When the shoulder of a robot arm overruns its range, this piece carries the blow from two crush tubes into the rotating case of the shoulder reducer. It sits against the back of the case's flange, 221 mm across, round a body of 184 mm and inside a cast cup that tapers to about 223 mm at this piece's back, with 40 mm of depth; on a 202 mm circle the flange has a reamed 12 mm hole for a hardened pin and, 11.25° to each side, a clearance hole for an M8 screw. The tubes, 16 mm outside and 32 mm long with 13 mm spigots of 2.5 mm, lie square to the radii at 27.5° to each side of the pin, their middles on those radii, 100.5 mm from the axis and 9.5 mm from the flange. Either tube may push with 76 kN; 3,000 sets a year.

An arc-shaped block fills the ring between body and flange edge: 92.5 to 110.5 mm in radius, so it clears the body by 0.5 mm and the cup by about 1. I cut it by laser from 42CrMo4 plate of 19.05 mm, which puts the tubes' axis at mid-thickness and backs their full 16 mm.

Each end is a flat face, 16 mm short of the 27.5° radius, so that a 32 mm tube standing on it is centred on that radius and is crushed straight. A 13 mm recess, 2.5 mm deep, holds each spigot.

The two 9 mm screw holes only clamp. The pin takes the blow. The tube's push passes 11 mm outside it, so the block turns on the pin until its far end leans on the case's body, and that adds to the pin's load: up to 97 kN over 113 mm² is about 860 MPa, so it must be a hardened one. Its reamed hole is blind, 14 mm deep, and the pin can't work out backward. About 5 mm of steel remains between a tube's recess and the nearest screw hole.

Beside that screw hole C45 would be too weak. The push runs outside the hole's middle, so about 55 kN of it falls on the outer wall, 5 by 19.05 mm: 580 MPa, where C45 yields at 430 at most, even quenched and tempered. At the pin it is worse: with its far end on the case, the block is bent there by 76 kN at 11 mm, about 830 N m, and the section that the pin's hole leaves has a modulus of about 750 mm³: 1,100 MPa. Hence the 42CrMo4: once cut, drilled and recessed, the block is quenched and tempered to a yield of 1,200 MPa, about 42 HRC; the pin's hole is reamed after that, with carbide.

The model, in FreeCAD:

```python
"""J2 dog. The joint's axis is z, and the pin lies on +x; z = 0 is the dog's back, and its face against the flange is at z = 19.05."""

import math
import FreeCAD as App
import Part
from FreeCAD import Vector

JIG_POINT = 118  # on the drill press
CLEARANCE = {8: 9}
case, flange, case_circle = 184, 221, 202
length, spigot, radius = 32, 13, 100.5  # a crush tube, and how far its line is from the joint's axis
thickness, dowel, dowel_depth = 19.05, 12, 14  # a dog on a reducer's case
BUFFER_ANGLE, BUFFER_SPIGOT = 27.5, 2.5  # from the middle of a dog to the middle of each tube; length of the tube's spigot


def polar(radius, angle, z=0):
    return Vector(radius * math.cos(math.radians(angle)), radius * math.sin(math.radians(angle)), z)


def sector(inner, outer, half, inset=0):
    """Part of a ring, that angle to each side of x, with its ends moved inward by inset."""
    a = half - math.degrees(math.asin(inset / inner))
    b = half - math.degrees(math.asin(inset / outer))
    return Part.Face(Part.Wire([
        Part.Arc(polar(outer, -b), polar(outer, 0), polar(outer, b)).toShape(),
        Part.LineSegment(polar(outer, b), polar(inner, a)).toShape(),
        Part.Arc(polar(inner, a), polar(inner, 0), polar(inner, -a)).toShape(),
        Part.LineSegment(polar(inner, -a), polar(outer, -b)).toShape(),
    ]))


def dog_holes(size):
    """Of the sixteen screws in a reducer's flange, two longer ones also hold the dog."""
    return [Part.makeCylinder(CLEARANCE[size] / 2, thickness, polar(case_circle / 2, angle)) for angle in (-11.25, 11.25)]


def dog_dowel_hole():
    """On the dog's face against the flange, between its screws; it takes the blow in shear, and lies captive between dog and arm."""
    r, down = dowel / 2, Vector(0, 0, -1)
    hole = Part.makeCylinder(r, dowel_depth, Vector(case_circle / 2, 0, thickness), down)
    point = Part.makeCone(r, 0, r / math.tan(math.radians(JIG_POINT / 2)), Vector(case_circle / 2, 0, thickness - dowel_depth), down)
    return hole.fuse(point)


def buffer_seats():
    """In the dog's two ends, each square to its tube."""
    seats = []
    for side in (1, -1):
        seat = Part.makeCylinder(spigot / 2, BUFFER_SPIGOT, Vector(radius, -side * length / 2, thickness / 2), Vector(0, -side, 0))
        seats.append(seat.rotated(Vector(0, 0, 0), Vector(0, 0, 1), side * BUFFER_ANGLE))
    return seats


# Of 42CrMo4, quenched and tempered to a yield of 1200 MPa, about 42 HRC; the pin's hole is reamed after that
dog = sector(case / 2 + 0.5, flange / 2, BUFFER_ANGLE, length / 2).extrude(Vector(0, 0, thickness))
dog = dog.cut([*dog_holes(8), dog_dowel_hole(), *buffer_seats()])

result = dog
Part.show(result)
```
